A drone's motor housing is an open cup facing down. It needs a removable cover that also carries a navigation lamp. Quantity: 360 a year.

Datum: the centre of the cup's rim plane, with depths downward.

- The cup's rim is 168 mm across outside, with a 2.5 mm wall.
- Three M4 threads, 10 mm deep, open in the rim plane at 75.5 mm radius. One is on the outward side, the others 115° either way.
- A round neck, 81 mm across, leaves on the inward side. Its axis is level and 9 mm above the rim plane, so it reaches 31.5 mm below it. Below the rim its open end lies 81.5 mm from the cup's centre line, flush with the cup's inside.
- The lamp's flange is 80 mm across, with six 2.9 mm tapping screws on a 72 mm circle. Two thin leads enter at its middle.
- Load: the 45 g lamp, and knocks in handling.
- Sun and rain. Any water inside must run out.

The neck hangs 31.5 mm below the rim, so the cover is 33 mm deep and closes round the neck with a saddle 0.4 mm clear of its outside and 0.3 to 0.9 mm clear of its end. Bosses, saddle and thin walls can all be formed along the upright. A plain two-part mould therefore makes the cover, and 360 a year can carry its cost. ASA resists sunlight and is moulded in colour, so there is no painting.

The walls are about 2 mm. From 168 mm at the rim the outside narrows to a flat floor 112 mm across, which seats the lamp. Six small bosses with 2.3 mm pilot holes take its screws.

The three M4 screws sit in deep recesses with 3 mm of plastic under their heads, so a 12 mm screw gets 9 mm of thread. Left whole, the wall outside each recess would thin from 3.2 mm beside the head to a feather edge 11 mm below the rim, which would fill badly and chip. From 8 mm below the rim downward, each recess therefore runs straight out through the skin, so that this wall ends 1.3 mm thick. The bosses have 1° of draft. One 6 mm hole passes the lamp's leads, and another drains the floor. The lamp shuts the first from below, so water would stand in it 2 mm deep round the leads. It is therefore filled with neutral-cure silicone, flush with the floor, when the lamp is fitted. A new lamp needs a fresh filling.

The model, in CadQuery:

```python
"""Pod cap: the cover of the motor housing, or pod. The origin is 51 mm above the centre of the cup's rim plane; +z is up and +x outward."""

import math
import cadquery as cq

CLEAR = {3: 3.4, 4: 4.5, 5: 5.5, 6: 6.6, 8: 9}
PILOT = 2.3  # for 2.9 tapping screws
WEST = (-1, 0, 0)
NORTH = (0, 1, 0)


def polar(r, angle):
    return r * math.cos(math.radians(angle)), r * math.sin(math.radians(angle))


def ring_of(r, count, first=0):
    return [polar(r, first + 360 * k / count) for k in range(count)]


POD_DROP = 42
POD_R = 84
POD_H = 51
POD_WALL = 2.5
NECK_D = 81
NECK_END = 165
CAP_SCREWS = [polar(75.5, a) for a in (0, 115, -115)]
CAP_FLOOR = -84
NAV_SCREWS = ring_of(36, 6, 30)


def round_solid(points):
    """A solid round piece, from (radius, height) corners."""
    profile = [(0, points[0][1]), *points, (0, points[-1][1])]
    return cq.Workplane("XZ").polyline(profile).close().revolve(360, (0, 0, 0), (0, 1, 0))


def rod(d, z0, z1, points=((0, 0),), plane="XY"):
    return cq.Workplane(plane).workplane(offset=z0).pushPoints(points).circle(d / 2).extrude(z1 - z0)


NECK = cq.Plane((0, 0, -POD_DROP), NORTH, WEST)
CAP_SKIN = [(56, CAP_FLOOR), (66, -78), (80, -62), (POD_R, -POD_H)]


def boss(d, z0, z1, points):
    """A round boss or pin with a degree of draft, d across at its free end z1."""
    root = d / 2 + abs(z1 - z0) * math.tan(math.radians(1))
    pin = round_solid([(root, z0), (d / 2, z1)]).val()
    return cq.Workplane("XY").pushPoints(points).eachpoint(lambda loc: pin.moved(loc), True)


def pod_cap_outside():
    """The chamfered underside of the pod, which runs on into the neck."""
    cap = (
        rod(NECK_D, 30, NECK_END, plane=NECK)
        .intersect(round_solid([(POD_R - 2, CAP_FLOOR), (POD_R, -POD_H)]))
        .union(round_solid(CAP_SKIN))
        .cut(boss(8.4, CAP_FLOOR, -POD_H - 3, CAP_SCREWS))
    )
    # Each recess runs out through the skin before the wall outside it gets too thin
    mouth = (
        cq.Workplane("YZ")
        .polyline([(-4.2, -POD_H - 8), (4.2, -POD_H - 8), (4.64, CAP_FLOOR), (-4.64, CAP_FLOOR)])
        .close()
        .extrude(12)
    )
    for x, y in CAP_SCREWS:
        angle = math.degrees(math.atan2(y, x))
        cap = cap.cut(mouth.rotate((0, 0, 0), (0, 0, 1), angle).translate((x, y, 0)))
    return cap


def pod_cap_room():
    saddle = rod(NECK_D + 0.8, 0, NECK_END, plane=NECK).cut(
        round_solid([(POD_R - POD_WALL - 0.3, CAP_FLOOR), (POD_R - POD_WALL - 0.9, -POD_H)])
    )
    return (
        saddle
        .union(rod(NECK_D - 4, 30, NECK_END, plane=NECK))
        .union(round_solid([(55.4, CAP_FLOOR + 2), (64.7, -76.4), (78.2, -61), (POD_R - 2.2, -POD_H)]))
        .cut(boss(13.4, CAP_FLOOR, -POD_H, CAP_SCREWS))
        .union(rod(CLEAR[4], -POD_H - 3, -POD_H, CAP_SCREWS))
        .cut(boss(6, CAP_FLOOR, CAP_FLOOR + 8, NAV_SCREWS))
        .union(rod(PILOT, CAP_FLOOR, CAP_FLOOR + 8, NAV_SCREWS))
        # the lamp's leads, sealed in with silicone, and a drain
        .union(rod(6, CAP_FLOOR, CAP_FLOOR + 2, [(0, 0), (48, 0)]))
    )


result = pod_cap_outside().cut(pod_cap_room())
```
